Each of a small motor's twelve stator teeth carries its own coil. This part keeps the wire off the core at the tooth's ends. The datum is the core's end face, with the tooth along +x.

- The tooth is 3.6 mm wide, and its coil lies between R13.2 and R23.8. Teeth repeat every 30°.
- The coil has 53 turns of 0.69 mm wire, wound under tension, and must not slip inward or outward.
- Film liners in the slots stand 1.5 mm above the core.
- A 1.5 mm hole at R25.3 in the core can locate the part.
- At one end of the core, two 0.8 mm pins, knurled to 0.86 mm at the foot to grip in this part, stand at R24.9, 3 mm apart. They take the coil's ends and are soldered to a circuit board lying 7 mm above the core.
- One design must serve both ends.
- Keep outside R12.5 and inside R26.5.
- It must be flame-retardant and stand 110 °C.
- 480,000 are needed a year.

At 480,000 a year this is a moulding. PBT-GF30 V0 meets the flame and heat demands, and the part is symmetrical about the tooth, so one mould serves both ends.

The wire bends over a saddle 2.2 mm high with R0.5 edges, which keeps it clear of the core's sharp corner. A horn 4.2 mm high stops the coil at its inner end; two walls stop it behind. The walls rise to 7 mm and so form the board's seat.

Between them stands a post 5 mm wide and 4.3 mm high, with two pin holes 2.6 mm deep. That leaves 2.7 mm below the board for wrapping the wire round its pins. A 1.4 mm peg, 2 mm long, locates the part in the core.

The outer plate is 1.5 mm thick and stops 0.4 mm short of the next insulator. All features draw along the motor's axis, so the mould parts at the core face and needs no slides.

The part in CadQuery (millimetres):

```python
"""End insulator."""

from math import cos, radians, sqrt, tan

import cadquery as cq

DRAFT = 1
LEAD_IN = 0.3
SLOTS = 12
CORE_BORE = 25
TOOTH_W = 3.6
TOOTH_TIP = 13.2
TOOTH_ROOT = 23.8
SLOT_OPENING = 1.6
PEG_R = 25.3
PEG_D = 1.4
PEG_L = 2
INSULATOR_D, INSULATOR_GAP, INSULATOR_T, INSULATOR_H = 52.4, 0.4, 1.5, 7
INSULATOR_WALL = (1.1, 3, 5.6)  # behind the coil, and the seat of the circuit board: thickness, from, to
SADDLE_H, SADDLE_R, HORN_H, POST_H, POST_W = 2.2, 0.5, 4.2, 4.3, 5
TERMINAL_R = 24.9
TERMINAL_PITCH = 3
TERMINAL_D = 0.8
TERMINAL_SUNK = 2.6
LINER_T = 0.2


def lean(height, angle=DRAFT):
    return height * tan(radians(angle))


SLOT_PITCH = 360 / SLOTS
TOOTH_TERMINALS = [(TERMINAL_R, side * TERMINAL_PITCH / 2) for side in (-1, 1)]


def slot_middle(x, short=0.0):
    """Beside the tooth on +x, the y of a line that runs so much short of the slot's middle."""
    return lean(x, SLOT_PITCH / 2) - short / cos(radians(SLOT_PITCH / 2))


def insulator_plan(z, flat, radius, width):
    """A band across the tooth on +x, between a flat side and the insulator's bore or rim."""
    y = width / 2
    x = sqrt(radius**2 - y**2)
    return (
        cq.Workplane("XY", origin=(0, 0, z))
        .moveTo(flat, -y)
        .lineTo(x, -y)
        .threePointArc((radius, 0), (x, y))
        .lineTo(flat, y)
        .close()
    )


def make_end_insulator():
    """For one end of the tooth on +x; z = 0 lies on the core. The coil bends over its saddle, between horn and wall."""
    thickness, start, end = INSULATOR_WALL
    rim = insulator_plan(
        0, TOOTH_ROOT, INSULATOR_D / 2, 2 * slot_middle(TOOTH_ROOT, INSULATOR_GAP / 2)
    ).extrude(INSULATOR_T)
    horn = insulator_plan(
        0, TOOTH_TIP, CORE_BORE / 2, 2 * slot_middle(TOOTH_TIP, SLOT_OPENING / 2)
    ).extrude(HORN_H, taper=DRAFT / 2)
    post = insulator_plan(INSULATOR_T, TOOTH_ROOT, INSULATOR_D / 2, POST_W).extrude(POST_H - INSULATOR_T)
    walls = (
        cq.Workplane("XY", origin=(0, 0, INSULATOR_T))
        .pushPoints([(TOOTH_ROOT + thickness / 2, side * (start + end) / 2) for side in (-1, 1)])
        .rect(thickness, end - start)
        .extrude(INSULATOR_H - INSULATOR_T, taper=DRAFT / 2)
    )
    saddle = (
        cq.Workplane("XY", origin=(TOOTH_TIP - LINER_T, 0, 0))
        .box(TOOTH_ROOT - TOOTH_TIP + 2 * LINER_T, TOOTH_W, SADDLE_H, centered=(False, True, False))
        .edges("|X and >Z")
        .fillet(SADDLE_R)
    )
    peg = (
        cq.Workplane("XY", origin=(PEG_R, 0, -PEG_L))
        .circle(PEG_D / 2)
        .extrude(PEG_L)
        .faces("<Z")
        .chamfer(LEAD_IN)
    )
    terminals = (
        cq.Workplane("XY", origin=(0, 0, POST_H))
        .pushPoints(TOOTH_TERMINALS)
        .circle(TERMINAL_D / 2)
        .extrude(-TERMINAL_SUNK)
    )
    return rim.union(post).union(walls).union(saddle).union(horn).union(peg).cut(terminals)


result = make_end_insulator()
```
